- Half of a toy robot's left boot, knee to toe, on the side of the other leg. Closes round the drive.
- Datum (mm): joint plane, floor under the knee; x back, y up, depth from the joint.
- Outer half: 4.8 bosses, 1 past the joint, at (−48.6, 15.4), (−22.1, 56.6), (23.5, 47); 2.3 × 8 screws from this side.
- Pins centred on the joint: knee 3 × 36 at (0, 98.7), thigh 10.4 deep; bar 3 × 28 at (13, 92.7), bar 5 deep; toe roller 2 × 20 at (−35, 9), roller 18 × 10.
- Turning axle: 2, at (27, 12), ending 9.8 deep; tyre 24 × 7.
- Motor: rear boss at (6.8, 40.9), 20.5 deep; its shaft turns 1.3 beyond.
- Two 0.8 leads, held at (5, 75).
- Other boot's joint: 74 away.
- Pulls of 70 N on the foot.
- 150,000 a year.

Knee, axle and roller must keep their distances, so shin and foot are one moulding: ABS, with 1.5 mm walls. All pins lie square to the joint, so their bosses are straight, drafted and free of slides. Ribs prop the bosses of axle and roller on the sole.

The sole ends 1.5 mm above the floor, with openings for tyre and roller. The foot is about 27 mm deep, which leaves 10 mm to the plane midway between the boots, so they pass each other freely.

A hollow post stops 0.3 mm behind the motor's rear boss and keeps the motor from backing out. Its 3.4 mm bore leaves the shaft's end free. A plain rib shuts the leads in against the outer half.

The three screws sink in wells. At the toe the skin slopes away, and the well would leave a feather edge there, so it breaks out in a 4 mm scallop. The gate is on a small flat at the back of the heel.

The model, in FreeCAD:

```python
"""Left boot inner. It is drawn with its depth along +z, and mirrored at the end, so the finished half lies at -z."""

import math
import FreeCAD as App
import Part
from FreeCAD import Vector


def slope(degrees):
    return math.tan(math.radians(degrees))


def polar(radius, degrees, x=0, y=0):
    return x + radius * math.cos(math.radians(degrees)), y + radius * math.sin(math.radians(degrees))


def oblong(x0, y0, x1, y1):
    return (x0, y0), (x1, y0), (x1, y1), (x0, y1)


THIN_WALL = 1.5
DRAFT, END_DRAFT, RIB_DRAFT = 1.0, 1.5, 0.6
RIB, LEAD_IN = 1.2, 0.3
GAUGE_DEEP = 4.5  # where a drafted hole has its size
TALL = 45  # higher than any half shell
CLEAR_D, WELL_D = 2.6, 5.0
BOSS_D, WELL_BOSS_D = 4.8, 7.4
SPIGOT_H, SCREW_SEAT = 1.0, 2.6
FIT = 0.1  # a side, where one moulding locates in another
PLAY = 0.2  # in running fits
FULL = ((0.005, 0.35, 0), (0.04, 0.75, 0), (0.2, 1, 0), (0.4, 1, 0))
SQUARE = ((0.01, 0.85, 0.25), (0.1, 1, 0.25))
HIP_Z = 156
THIGH = 58
STRIDE_POSE = 9
KNEE = (0, HIP_Z - polar(THIGH, STRIDE_POSE)[0])
PIN_D, PIN_PLAY, PIN_BOSS_D = 3, 0.1, 6  # at the knee
BAR_AT = (13, -6)  # the parallelogram's second pivot from hip and knee
BAR_FOOT_L = 10
TONGUE_R, TONGUE_H = 16.5, 10.4
SOLE = 1.5
FOOT = ((SOLE, -52.5, 41, 29.6), (6, -53.5, 41.3, 31), (14, -54.5, 41.2, 31.5), (19.5, -54, 40.3, 30.6), (25, -47, 38.5, 27.8), (30, -32, 37, 25.3), (34, -18, 35, 22))
FOOT_TOE, FOOT_HEEL = ((0.055, 0.74, 0.22), (0.28, 1, 0.3)), ((0.02, 0.6, 0.4), (0.15, 0.98, 0.3))
SHIN = ((22, -19, 35, 27), (36, -21, 34.5, 28.6), (48, -22.5, 33.5, 28.6), (62, -23, 30.5, 26.3), (78, -22, 25.8, 22.4), (91.5, -21.2, 22, 19.6), (96.7, -19.6, 20.5, 17.8))
SHIN_FRONT, SHIN_BACK = ((0.025, 0.58, 0.2), (0.3, 1, 0.25)), ((0.02, 0.58, 0.4), (0.17, 1, 0.4))
INNER_FOOT_LESS = 5.5
INNER_SHIN_LESS = (5.3, 6, 6, 4.6, 2.8, 1.4, 1)
INNER_FOOT = [(*r[:3], r[3] - INNER_FOOT_LESS) for r in FOOT]
INNER_SHIN = [(*r[:3], r[3] - less) for r, less in zip(SHIN, INNER_SHIN_LESS)]
INSTEP = ((22, -45, 0, 14), (28, -41.5, 0, 13.6), (36, -25, 0, 12.8), (40, -22, 0, 12.5), (47, -23, 0, 12.5))
CUFF = ((45, -26.3, 0, 15.4), (49, -27.4, 0, 16.2), (60, -27, 0, 16), (70, -25.3, 0, 13.2), (77, -22.6, 0, 7))
CUFF_BANDS = oblong(-40, 44, -10, 48.6), oblong(-40, 50.4, -19, 53)
CUFF_BAR, CUFF_BAR_W = oblong(-40, 60.8, -23, 62.4), 8
SHIN_PLATE, TOE_RIDGE = oblong(-30, 66, -18, 92), oblong(-60, 23, -39, 24.8)
TOE_BAND = (-60, 9), (-30, 9), (-26, 2.6), (45, 2.6), (45, 17), (-24, 17), (-29, 20), (-60, 20)
TOE_BUMPER, TOE_BUMPER_W = oblong(-60, 2.6, -49, 10), 14
FOOT_PANEL = (-38, 22.5), (-12, 20), (-8, 28), (-26, 29)
SHIN_RIDGE = (-16.5, 88), (-13, 88), (-6, 33), (-13, 29), (-18, 38)
ANKLE_AT, ANKLE_D, ANKLE_H, ANKLE_CAP_D, ANKLE_DISH = (8, 36), 27, 2.4, 15, 0.8
ANKLE_TOP = INNER_SHIN[1][3] + ANKLE_H
ANKLE_GROOVE, ANKLE_STUD_D = ((10.3, 0.1), (10.7, -0.5), (11.3, -0.5), (11.7, 0.1)), 8  # (radius, height over the disc)
KNEE_EAR_D, KNEE_EAR_H, KNEE_RING_D, KNEE_RING_H = 22, 20.2, 13, 22.2
BAR_PIN_L = 28
ROLLER_PIN_L = 20
BAR_WEB_L = 11
KNEE_OPENING = oblong(-TONGUE_R - 0.7, KNEE[1] - 6, 18.4, KNEE[1] + 15)
BOOT_SCREWS = (-48.6, 15.4), (-22.1, 56.6), (23.5, 47)
TOE_SCALLOP_Z, TOE_SCALLOP_W = 12.4, 4  # the toe's well breaks out in a scallop, which leaves no feather edge
HEEL_GATE_X, HEEL_GATE_Y, GATE_FLAT_H = 42.4, 8, 1.6  # a flat on the back of the heel, where the gate is cut off
WIRE_GRIP, WIRE_GRIP_W = (5, 75), 7  # the outer half's slotted rib pinches the leads and takes the pull off the motor's tags; this half's plain rib shuts the slot
MODULE = 0.5
MOTOR_TEETH, PINION_TEETH, WHEEL_TEETH = 8, 11, 25
STAGE = MODULE * (PINION_TEETH + WHEEL_TEETH) / 2
MOTOR_Y = 3 * STAGE + MODULE * (MOTOR_TEETH + WHEEL_TEETH) / 2
SHAFT_D = 2
SHAFT_L = 14
SHAFT_BORE = 2.12
SHAFT_BOSS_D = 4.4
BOX_Z = 8.2
BOX_LEAN = 35
BOX_INSIDE = SHAFT_L + 2 * PLAY
BOX_WALL = 1.4
TYRE_ROOM = 1
TYRE_D = 24
TYRE_W = 7
AXLE, AXLE_L, AXLE_BORE, AXLE_SOCKET_Z = (27, TYRE_D / 2), 32, 2.2, 5  # far back in the heel, so that the robot doesn't fall on its back
ROLLER_X, ROLLER_D, ROLLER_W = -35, 18, 10
MOTOR_L = 25
MOTOR_TAIL_H = 2.3


def control_points(near, far):
    """The control polygon of a section, from the seam on one side over the top to the seam on the other."""
    corners = [(0, 0, 0), *near, *((1 - x, z, r) for x, z, r in far[::-1]), (1, 0, 0)]
    points = [(0, 0)]
    for a, (x, z, r), b in zip(corners, corners[1:], corners[2:]):
        toward = [(x + (p[0] - x) * r, z + (p[1] - z) * r) for p in (a, b)]
        points += [toward[0], (x, z), toward[1]] if r else [(x, z)]
    return [*points, (1, 0)]


def row_at(rows, y):
    """(x from, x to, height) at y, on curves through the rows that never overshoot them."""
    rates = [[(v - u) / (b[0] - a[0]) for u, v in zip(a[1:], b[1:])] for a, b in zip(rows, rows[1:])]
    slopes = [rates[0], *([2 * p * q / (p + q) if p * q > 0 else 0 for p, q in zip(a, b)] for a, b in zip(rates, rates[1:])), rates[-1]]
    k = min(max(sum(r[0] <= y for r in rows) - 1, 0), len(rows) - 2)
    h = rows[k + 1][0] - rows[k][0]
    t = min(max((y - rows[k][0]) / h, 0), 1)
    return [(1 + 2 * t) * (1 - t) ** 2 * a + t * (1 - t) ** 2 * h * p + t * t * (3 - 2 * t) * b + t * t * (t - 1) * h * q
            for a, b, p, q in zip(rows[k][1:], rows[k + 1][1:], slopes[k], slopes[k + 1])]


def inset_row(rows, y, wall):
    """The row at y of the surface that lies wall inside the skin (outside it, if wall is negative)."""
    turns = [math.radians(a) for a in range(-85, 86, 5)] if wall else [0]
    near = [(row_at(rows, y + wall * math.sin(a)), wall * math.cos(a)) for a in turns]
    most, least = (max, min) if wall > 0 else (min, max)
    return most(r[0] + w for r, w in near), least(r[1] - w for r, w in near), least(r[2] - w for r, w in near)


def body(rows, near, far=None, wall=0):
    """A drafted half body lofted through rows. With wall: the room inside it, which runs a little past the seam."""
    first, last = rows[0][0] + max(wall, wall / 2), rows[-1][0] - max(wall, wall / 2)
    fine = []
    for k in range(121):
        y = first + (last - first) * k / 120
        fine.append((y, *inset_row(rows, y, wall)))
    run = [0]
    for a, b in zip(fine, fine[1:]):
        run.append(run[-1] + math.hypot(b[0] - a[0], max(abs(v - u) for u, v in zip(a[1:], b[1:]))))
    count = 2 * len(rows) + 1
    stations = []
    for k in range(count + 1):
        s = run[-1] * k / count
        i = min(sum(r <= s for r in run) - 1, 119)
        stations.append(fine[i][0] + (fine[i + 1][0] - fine[i][0]) * (s - run[i]) / (run[i + 1] - run[i]))
    shape = control_points(near, far or near)
    knots = [float(k) for k in range(len(shape) - 2)]
    mults = [4] + [1] * (len(shape) - 4) + [4]
    sections = []
    for y in stations:
        x0, x1, high = inset_row(rows, y, wall)
        tilt = slope(END_DRAFT) * (first + last - 2 * y) / (last - first)
        flat = [Vector(x0 + (x1 - x0) * u + (1 - 2 * u) * slope(DRAFT) * high * v, y + tilt * high * v, high * v) for u, v in shape]
        for end, inner in ((0, 1), (-1, -2)):
            flat[end] = flat[end] - (flat[inner] - flat[end]) * (1 / flat[inner].z)
        curve = Part.BSplineCurve()
        curve.buildFromPolesMultsKnots(flat, mults, knots, False, 3)
        sections.append(Part.Wire([curve.toShape(), Part.makeLine(flat[-1], flat[0])]))
    loft = Part.makeLoft(sections, True, False, False, 8)
    above = Part.makeBox(200, 200, 2 * TALL, Vector(-100, -50, -0.5 if wall > 0 else 0))
    return loft.common(above).Solids[0]


def inset(points, by):
    """The outline with every side moved inward."""
    turn = math.copysign(1, sum(a[0] * b[1] - b[0] * a[1] for a, b in zip(points, (*points[1:], points[0]))))
    moved = []
    for k, p in enumerate(points):
        ways = (Vector(*p) - Vector(*points[k - 1])).normalize(), (Vector(*points[(k + 1) % len(points)]) - Vector(*p)).normalize()
        a, b = (Vector(-w.y, w.x, 0) * turn for w in ways)
        corner = Vector(*p) + (a + b) * (by / (1 + a.dot(b)))
        moved.append((corner.x, corner.y))
    return tuple(moved)


def closed(points):
    return Part.makePolygon([*points, points[0]])


def pad(points, base, top=TALL, draft=RIB_DRAFT):
    """An outline at the height base, raised to top with draft; a negative draft widens it."""
    levels = (points, base), (inset(points, (top - base) * slope(draft)), top)
    return Part.makeLoft([closed([Vector(x, y, z) for x, y in outline]) for outline, z in levels], True, True)


def rib(points, base=0):
    """A rib whose free edge lies at base; it thickens toward the wall that carries it."""
    return pad(points, base, draft=-RIB_DRAFT)


def post(at, d, base, top=TALL, draft=RIB_DRAFT):
    """A round post or hole of diameter d at the height base, which narrows toward top."""
    high = top - base
    return Part.makeCone(d / 2, d / 2 - high * slope(draft), high, Vector(*at, base))


def lying(start, end, d):
    """A round bar or bore between two points."""
    way = Vector(*end) - Vector(*start)
    return Part.makeCylinder(d / 2, way.Length, Vector(*start), way)


def turned(profile, at=(0, 0)):
    """A profile of (radius, z), revolved about an upright axis."""
    face = Part.Face(closed([Vector(at[0] + r, at[1], z) for r, z in profile]))
    return face.revolve(Vector(*at, 0), Vector(0, 0, 1), 360)


def tube(at, d, bore, base, deep=None):
    """A boss whose free end lies at base. It thickens toward its root; its hole has draft and a lead-in, and is blind if deep is given."""
    high = TALL - base
    mouth, foot = (bore / 2 + (GAUGE_DEEP - z) * slope(RIB_DRAFT) for z in (LEAD_IN, deep or high))
    floor = [(0, TALL), (0, base + deep), (foot, base + deep)] if deep else [(foot, TALL)]
    return turned([(mouth + LEAD_IN, base), (d / 2, base), (d / 2 + high * slope(RIB_DRAFT), TALL), *floor, (mouth, base + LEAD_IN)], at)


def well_boss(at):
    """The boss round a screw's well, with a socket that leads in the other half's spigot."""
    socket = BOSS_D / 2 + FIT
    return turned([(0, SPIGOT_H), (socket, SPIGOT_H), (socket + FIT / 4, SPIGOT_H / 2), (socket + LEAD_IN + FIT, 0), (WELL_BOSS_D / 2, 0), (WELL_BOSS_D / 2 + TALL * slope(RIB_DRAFT), TALL), (0, TALL)], at)


def well(at):
    return turned([(0, -1), (CLEAR_D / 2, -1), (CLEAR_D / 2, SCREW_SEAT), (WELL_D / 2, SCREW_SEAT), (WELL_D / 2 + TALL * slope(RIB_DRAFT), TALL), (0, TALL)], at)


def relief(raised, outlines, top=TALL):
    """Panels of these outlines, out of a body that stands a little proud of the skin; they end at the height top."""
    return [s for o in outlines for s in raised.common(pad(o, -1, top)).Solids]


def boot_bodies(wall=0):
    return [body(INNER_FOOT, FOOT_TOE, FOOT_HEEL, wall), body(INNER_SHIN, SHIN_FRONT, SHIN_BACK, wall), body(INSTEP, SQUARE, wall=wall), body(CUFF, FULL, wall=wall),
            post(KNEE, KNEE_EAR_D - 2 * wall, -0.5 if wall else 0, KNEE_EAR_H - wall, 2)]


def boot_skin():
    bodies = boot_bodies()
    skin = bodies[0].fuse(bodies[1:]).removeSplitter()
    proud_foot = body(INNER_FOOT, FOOT_TOE, FOOT_HEEL, -0.9)
    proud_cuff = body(CUFF, FULL, wall=-0.8)
    proud_shin = body(INNER_SHIN, SHIN_FRONT, SHIN_BACK, -0.5)
    for raised in (
        relief(proud_foot, [TOE_BAND, TOE_RIDGE, FOOT_PANEL]),
        relief(proud_foot, [TOE_BUMPER], TOE_BUMPER_W),
        [pad(oblong(HEEL_GATE_X - 1, HEEL_GATE_Y - 2, HEEL_GATE_X, HEEL_GATE_Y + 2), 0, GATE_FLAT_H)],
        relief(proud_cuff, CUFF_BANDS),
        relief(proud_cuff, [CUFF_BAR], CUFF_BAR_W),
        relief(proud_shin, [SHIN_PLATE, SHIN_RIDGE]),
        [post(ANKLE_AT, ANKLE_D + 2, ANKLE_TOP - 9, ANKLE_TOP, 7), post(KNEE, KNEE_RING_D, KNEE_EAR_H - 1, KNEE_RING_H, 8)],
    ):
        skin = skin.fuse(raised).removeSplitter()
    skin = skin.cut([post(ANKLE_AT, ANKLE_CAP_D, ANKLE_TOP - ANKLE_DISH, draft=-20), post(KNEE, WELL_D - 1, KNEE_EAR_H + 0.2, draft=-8)])
    skin = skin.cut(turned([(r, ANKLE_TOP + z) for r, z in ANKLE_GROOVE], ANKLE_AT))
    skin = skin.fuse(post(ANKLE_AT, ANKLE_STUD_D, ANKLE_TOP - ANKLE_DISH, ANKLE_TOP - PLAY, 20)).removeSplitter()
    (x, y), half = BOOT_SCREWS[0], TOE_SCALLOP_W / 2
    skin = skin.cut([well(at) for at in BOOT_SCREWS])
    skin = skin.cut([pad(oblong(x - WELL_D, y - half, x, y + half), TOE_SCALLOP_Z, draft=-RIB_DRAFT),
                     lying((x - WELL_D, y, TOE_SCALLOP_Z), (x, y, TOE_SCALLOP_Z), TOE_SCALLOP_W - FIT)])
    return skin.removeSplitter()


def sole_rib(x, y, start):
    """It props the boss of a wheel's pin on the sole."""
    return rib(oblong(x - RIB / 2, SOLE + 1, x + RIB / 2, y - SHAFT_BOSS_D / 2 + 0.3), start + 1.5)


def boot_hollow():
    x, y = WIRE_GRIP
    bar_x, bar_y, bar_z = BAR_AT[0], KNEE[1] + BAR_AT[1], BAR_FOOT_L / 2 + PLAY
    dish, tail = ANKLE_TOP - THIN_WALL - ANKLE_DISH, MOTOR_L + MOTOR_TAIL_H + BOX_WALL - BOX_Z
    motor_at = polar(MOTOR_Y, 90 + BOX_LEAN, *AXLE)
    windows = [(oblong(x - half, -1, x + half, SOLE + THIN_WALL + 1), w / 2 + 0.8) for x, half, w in ((AXLE[0], 9.6, TYRE_W + 2), (ROLLER_X, 7.8, ROLLER_W))]
    rooms = [*boot_bodies(THIN_WALL), post(ANKLE_AT, ANKLE_D - 2 * THIN_WALL, ANKLE_TOP - 9, dish, 7)]
    hollow = rooms[-1].fuse(rooms[:-1])
    hollow = hollow.fuse([pad(KNEE_OPENING, -1, TONGUE_H + PLAY), *(pad(o, -1, h) for o, h in windows)])
    hollow = hollow.fuse(post(AXLE, TYRE_D + 2 * TYRE_ROOM, -1, TYRE_W / 2 + TYRE_ROOM))
    hollow = hollow.cut([
        *(well_boss(at) for at in BOOT_SCREWS),
        tube(KNEE, PIN_BOSS_D, PIN_D + PIN_PLAY, TONGUE_H + PLAY),
        tube((bar_x, bar_y), PIN_BOSS_D, PIN_D + PIN_PLAY, bar_z, deep=(BAR_PIN_L - BAR_FOOT_L) / 2),
        tube((ROLLER_X, ROLLER_D / 2), SHAFT_BOSS_D, SHAFT_BORE, ROLLER_W / 2 + PLAY, deep=(ROLLER_PIN_L - ROLLER_W) / 2),
        rib(oblong(bar_x - RIB / 2, bar_y - BAR_WEB_L, bar_x + RIB / 2, bar_y - PIN_BOSS_D / 2 + 0.5), bar_z + 1.5),
        sole_rib(ROLLER_X, ROLLER_D / 2, ROLLER_W / 2),
        rib(oblong(x - WIRE_GRIP_W / 2, y - RIB / 2, x + WIRE_GRIP_W / 2, y + RIB / 2)),
        tube(AXLE, SHAFT_BOSS_D, AXLE_BORE, AXLE_SOCKET_Z, deep=AXLE_L - BOX_Z - BOX_INSIDE - AXLE_SOCKET_Z + 4 * PLAY),
        sole_rib(*AXLE, AXLE_SOCKET_Z),
        post(motor_at, WELL_BOSS_D, tail + LEAD_IN, draft=-DRAFT),
    ])
    return hollow, post(motor_at, SHAFT_D + 1.4, tail, dish, DRAFT)  # the shaft's rear end turns free in it


hollow, shaft_room = boot_hollow()
part = boot_skin().cut(hollow).cut(shaft_room).removeSplitter()

result = part.mirror(Vector(0, 0, 0), Vector(0, 0, 1))
Part.show(result)
```
